In a push-in terminal a wire of 0.25 to 4 mm² must be held against a copper wall, with 50 N of pull on a 2.5 mm² wire, by a piece that sits in an opening 7.25 mm long and 2.8 wide, its corners rounded to 0.25, in a copper bar. Taking the opening's inner end at the bar's top face as zero, that end wall is 0.95 thick and reaches 3.55 mm down, the contact wall at the far end leans 14 degrees inward going down, a plastic post stands from -0.9 to 0.6 mm along and 2.6 to 5 mm up, and the room above is 6 mm high, 4.6 deep and starts at -2. A button pushes down 2.5 mm from 1 mm above the bar, 1.7 to 3.2 mm along, its inner lower corner cut away 0.85 mm along and 1.25 mm up, to free the wire. It works at up to 105 °C; 4,000,000 a year.

The wire pushes back as hard as it is pressed, so the spring braces itself between the two end walls of the copper opening. It is stamped and formed from hard 301 strip, 0.3 mm thick, with inside radii of 1.2 mm, the least that this temper bends round.

The tail lies along the inner wall, held 0.05 mm off it by the radii in the opening's corners, and hooks under its lower edge. Above the bar the strip widens from 2.6 to 3.9 mm: the narrow ends pass the 2.8 mm opening, and the shoulders rest on the bar. A bend of 202 degrees, closed to 206 in place, runs over the post, and the front leg slopes down and outward to meet the contact wall about 2.6 mm below the bar's top. A pull on the wire therefore drags the leg tighter. A step in the leg gives the button a place to push.

The program shows the spring as it is formed, with the main bend 4 degrees wider open than in place. Formed to 206 degrees, it would not press on the contact wall without a wire, where about 2 N is wanted, and would hold thin wires too weakly. The wall pushes the leg back through those 4 degrees, or 0.07 radians. The line of its force passes 4.9 mm from the bend's centre, so the tip gives way by 4.9 × 0.07 = 0.34 mm. With a modulus of 190 GPa the strip yields about 0.16 mm per newton there, which makes 0.34 / 0.16 = 2.1 N.

The cut edge stays sharp, because friction alone will not hold 50 N. That grip and the spring's life both need a test.

The part in OpenSCAD (millimetres):

```openscad
// Clamp spring, as it is formed. Fitted with no wire in, its main bend closes by CLAMP_FREE.
// The origin is the centre of the main bend: 0.4 mm inward of the brief's zero and 4.3 mm above the bar's top.
// With x to the right and z up, the part is drawn 20 degrees clockwise of its place, where the tail stands upright.

$fn = 96;

STRIP_T = 0.3;
STRIP_R = 4 * STRIP_T;  // the least that hard strip bends round
CLAMP_W = 3.9;
CLAMP_TONGUE = 2.6;
CLAMP_HEADING = 25;
CLAMP_FREE = 4;  // degrees that the main bend stands wider open before the spring is fitted

// each run: length of the straight, angle and inner radius of the bend after it
CLAMP_PATH = [
    [0, 0, 0],  // the tip
    [0.4, 45, STRIP_R], [3.65, 28, STRIP_R],  // hook and tail, on the opening's inner wall
    [3.4, CLAMP_FREE - 206, STRIP_R], [1.5, 42, STRIP_R], [0.7, 0, 0],
    [0.9, 41, STRIP_R], [0.85, -70, STRIP_R], [0.95, 34, STRIP_R], [0.55, 0, 0]  // the tongue, with a step for the button
];
LARGEST_BEND = 3;
WIDE = [2, 5];  // full width from the bend of the first to the end of the last

function along(a) = [cos(a), sin(a)];
function left(a) = [-sin(a), cos(a)];

function heading(i) = i == 0 ? CLAMP_HEADING : heading(i - 1) + CLAMP_PATH[i - 1][1];

// radius of the centre line, positive for a bend to the left, 0 for none
function bend_r(i) = sign(CLAMP_PATH[i][1]) * (CLAMP_PATH[i][2] + STRIP_T / 2);

function bend_start(i) =
    (i == 0 ? [0, 0] : bend_end(i - 1)) + CLAMP_PATH[i][0] * along(heading(i));
function bend_centre(i) = bend_start(i) + bend_r(i) * left(heading(i));
function bend_end(i) = bend_centre(i) - bend_r(i) * left(heading(i + 1));

// One side of the strip, at a distance to the left of its centre line.
function side(first, last, distance) = [
    for (i = [first:last])
        let (angle = CLAMP_PATH[i][1],
             steps = ceil(abs(angle) / 360 * $fn),
             centre = bend_centre(i),
             start = heading(i))
        for (k = [0:steps])
            centre + (distance - bend_r(i)) * left(start + angle * k / max(steps, 1))
];

function reversed(points) = [for (i = [len(points) - 1:-1:0]) points[i]];

// The bent strip, about the centre of its largest bend.
module strip(first, last, width) {
    linear_extrude(height = width, center = true)
        translate(-bend_centre(LARGEST_BEND))
            polygon(concat(side(first, last, -STRIP_T / 2),
                           reversed(side(first, last, STRIP_T / 2))));
}

// A bent strip with a narrow tongue at each end.
module leaf_spring() {
    rotate([90, 0, 0])
        union() {
            strip(0, len(CLAMP_PATH) - 1, CLAMP_TONGUE);
            strip(WIDE[0], WIDE[1], CLAMP_W);
        }
}

leaf_spring();
```
